A driverless pallet stacker's chassis needs an outer wall on one side that carries controls and, with the column behind it, holds the mast's forward pull of 8 kN at z = 735 (x toward the forks, z from the floor, mm). It meets a deck at z = 275 to 295 that ends at x = −230, a skirt ending at x = −320, a column reaching x = −20 up to z = 722, where the mast's lug fills the next 23 mm, and x = −135 up to 1,245, and covers whose edges pass (−310, 297), (−273, 917), (−259, 1,168) and (−208, 1,226), with M6 screws at (−324, 337), (−290, 857), (−286, 988) and (−275, 1,156). Devices for 22 mm holes sit at (−227, 1,031), (−237, 1,076), (−165, 1,163) and (−210, 291), a 102 x 76 contact block with M5 screws 108 x 126 apart at (−210, 458), and a scanner looks past below z = 146 where x is under −215.

One flat plate can join deck, skirt and column and still hold every device, so it is laser cut from 6 mm S235 and welded in. It is weakest beside the scanner's notch, where 195 is left. That width runs on down while the lever grows, so without the column's help it would see most at z = 73, the top of the leg that the column is welded to: 8,000 N x 662 / 38,000 mm³ = 139 MPa, against a yield of 235.

- Beside the covers' M6 screws the plate reaches at least 27 under the covers, which gives the screws metal to bite in. Six millimetres is one diameter of thread, enough for a cover.
- The step from the wide lower part to the narrow upper one has a radius of 45.
- The contact block's window is 110 x 82, so the block has 4 and 3 of room a side, with 5.5 holes for its screws.
- The four device holes are 22.3.
- The lower corner is cut away for the scanner.

The edges are broken by 0.4 on both faces, since people walk past them; this is a note on the drawing, and the program leaves it off.

The part in CadQuery (millimetres):

```python
"""Near side plate, drawn flat: x runs toward the forks, y is the height above the floor, and z the thickness."""

import cadquery as cq

SIDE_T = 6
SIDE_EDGE, SIDE_UPPER = -20, -114  # their edge toward the forks: below the shoulder, and above it on the near side
SIDE_LOW, SHOULDER, SIDE_TOP = 42, 745, 1245
SCAN_NOTCH = [(-215, SIDE_LOW), (-215, 146, 10), (-279, 152, 10), (-297, 222)]  # frees the corner scanner's view
SKIRT_LOW, SKIRT_START = 222, -320
COVER_LEAN = 0.06
COVER_LOW = 297
COVER_SEAM = 917
HOOD_CURVE = 1168
HOOD_SHIFT = COVER_LEAN * (COVER_SEAM - COVER_LOW)
COVER_EDGE = [(-310, COVER_LOW), (-310 + HOOD_SHIFT, COVER_SEAM), (-259, HOOD_CURVE)]
HOOD_EAR = -208
HOOD_EAR_Z = 1226
COVER_LAP = 27  # of the covers on the side plates
COVER_SCREWS = [(-324, 337), (-290, 857)]
HOOD_SCREWS = [(-286, 988), (-275, 1156)]
LAMP_AT, START_AT, STOP_AT, BUTTON_HOLE = (-165, 1163), (-237, 1076), (-227, 1031), 22.3
CHARGE_AT, CHARGE_WINDOW, CHARGE_SCREWS = (-210, 458), (110, 82), (108, 126)
SOCKET_AT = (-210, 291)
CLEAR = {3: 3.4, 4: 4.5, 5: 5.5, 6: 6.6, 8: 9, 10: 11, 12: 13.5, 16: 17.5}


def plate(points, t):
    """A flat piece inside the points; a third number rounds that corner."""
    flat = cq.Workplane("XY").polyline([p[:2] for p in points]).close().extrude(t)
    for x, y, *r in points:
        if r:
            corner = cq.selectors.NearestToPointSelector((x, y, t / 2))
            flat = flat.edges("|Z").edges(corner).fillet(r[0])
    return flat


def side_plate_outline(upper):
    (low, _), (seam, _), (curve, _) = COVER_EDGE
    lap = [(SKIRT_START, SKIRT_LOW), (SKIRT_START, COVER_LOW), (low - COVER_LAP, COVER_LOW), (seam - COVER_LAP, COVER_SEAM), (seam - COVER_LAP + 2, HOOD_CURVE)]
    shoulder = [(curve + 2, HOOD_CURVE), (curve + 3, 1194, 30), (HOOD_EAR + 2, HOOD_EAR_Z - 2), (HOOD_EAR + 2, SIDE_TOP)]
    mast_side = [(upper, SIDE_TOP, 5), (upper, SHOULDER, 45), (SIDE_EDGE, SHOULDER, 3), (SIDE_EDGE, SIDE_LOW, 3)]
    return [*SCAN_NOTCH, *lap, *shoulder, *mast_side]


charge_window = (
    cq.Workplane("XY")
    .center(*CHARGE_AT)
    .rect(*CHARGE_WINDOW)
    .extrude(SIDE_T)
    .edges("|Z")
    .fillet(14)
)

side = (
    plate(side_plate_outline(SIDE_UPPER), SIDE_T)
    .faces(">Z")
    .workplane(origin=(0, 0, 0))
    .pushPoints(COVER_SCREWS + HOOD_SCREWS)
    .hole(6)
    .pushPoints([STOP_AT, LAMP_AT, START_AT, SOCKET_AT])
    .hole(BUTTON_HOLE)
    .center(*CHARGE_AT)
    .rect(*CHARGE_SCREWS, forConstruction=True)
    .vertices()
    .hole(CLEAR[5])
    .cut(charge_window)
)

result = side
```
